An adapter centres a gripper's base plate on a robot's tool flange and holds the two faces 14 mm apart. The flange follows ISO 9409-1-100-6-M8: 125 mm across, a 63 mm pilot recess, six M8 on a 100 mm circle and an 8.03 mm slip hole for an 8 mm dowel on that circle, 30° from the first screw. The base plate is 13 mm thick with a 40 mm pilot bore on the same axis and a like slip hole for the dowel's lower end, and the M8 screws run up through it. The adapter must stay on the plate when the gripper is taken off, held by two M6 from below on a 76 mm circle, at 90° and 270°. It passes 228 N m of torque and 80 N m of tilting. Yearly number: 60.

Two pilots on one axis call for the lathe. The disc is 6061, 14 mm thick and 125 mm across like the flange that it meets. A 62.97 mm spigot enters the flange and a 39.97 mm one enters the plate; both are 5 mm high with a 1 mm lead. A 30 mm bore runs through the middle.

The six M8 pass through 9 mm holes and squeeze plate, adapter and flange together. At 16 kN each, friction carries 6 × 16,000 × 0.12 × 0.05 = 576 N m, two and a half times the torque, so the dowel only sets the angle. It is pressed into a 7.97 mm hole here, so it stays with the gripper.

The two M6 threads go right through, which makes them simple to tap.

The model, in FreeCAD:

```python
"""Tool adapter."""

from math import cos, radians, sin

import FreeCAD as App
import Part
from FreeCAD import Vector

CLEAR = {3: 3.4, 4: 4.5, 5: 5.5, 6: 6.6, 8: 9, 10: 10.5}
LEAD = 0.5  # lead-in chamfer


def ring(d, count, start=0):
    """Points evenly spaced on a bolt circle."""
    turns = [radians(start + 360 * k / count) for k in range(count)]
    return [(d / 2 * cos(t), d / 2 * sin(t)) for t in turns]


FLANGE_D = 125
FLANGE_PILOT = 63
DOWEL_D = 8
TOOL_BOLTS, TOOL_DOWEL = ring(100, 6), ring(100, 1, 30)
ADAPTER_T, ADAPTER_BORE, ADAPTER_SPIGOT, BASE_PILOT = 14, 30, 5, 40
ADAPTER_SCREWS = ring(76, 2, 90)
FIT = 0.03  # comes off each pilot
DOWEL_PRESS = DOWEL_D - FIT
Z = Vector(0, 0, 1)


def above(points, z):
    return [Vector(x, y, z) for x, y in points]


def drill(shape, places, d, depth):
    """Holes into the faces that the places stand on."""
    return shape.cut([Part.makeCylinder(d / 2, depth, p, -Z) for p in places])


def chamfered(corners):
    """A turned profile (r, z); a third number is the chamfer at that corner."""
    points = []
    for k, (r, z, *size) in enumerate(corners):
        corner = Vector(r, 0, z)
        if not size:
            points.append(corner)
            continue
        for other in (corners[k - 1], corners[(k + 1) % len(corners)]):
            way = Vector(other[0] - r, 0, other[1] - z).normalize() * size[0]
            points.append(corner + way)
    return points


def outline(corners):
    """A face from its corners."""
    return Part.Face(Part.makePolygon([*corners, corners[0]]))


def spin(corners):
    """Revolves a profile (r, z) about z."""
    return outline(chamfered(corners)).revolve(Vector(0, 0, 0), Z, 360)


ADAPTER_TOP = [((FLANGE_PILOT - FIT) / 2, ADAPTER_T + ADAPTER_SPIGOT, 1), ((FLANGE_PILOT - FIT) / 2, ADAPTER_T), (FLANGE_D / 2, ADAPTER_T, LEAD)]
ADAPTER_UNDER = [(FLANGE_D / 2, 0, LEAD), ((BASE_PILOT - FIT) / 2, 0), ((BASE_PILOT - FIT) / 2, -ADAPTER_SPIGOT, 1)]

adapter = spin([(ADAPTER_BORE / 2, ADAPTER_T + ADAPTER_SPIGOT), *ADAPTER_TOP, *ADAPTER_UNDER, (ADAPTER_BORE / 2, -ADAPTER_SPIGOT)])
adapter = drill(adapter, above(TOOL_BOLTS, ADAPTER_T), CLEAR[8], ADAPTER_T)
adapter = drill(adapter, above(TOOL_DOWEL, ADAPTER_T), DOWEL_PRESS, ADAPTER_T)
adapter = drill(adapter, above(ADAPTER_SCREWS, ADAPTER_T), 6, ADAPTER_T)

result = adapter
Part.show(result)
```
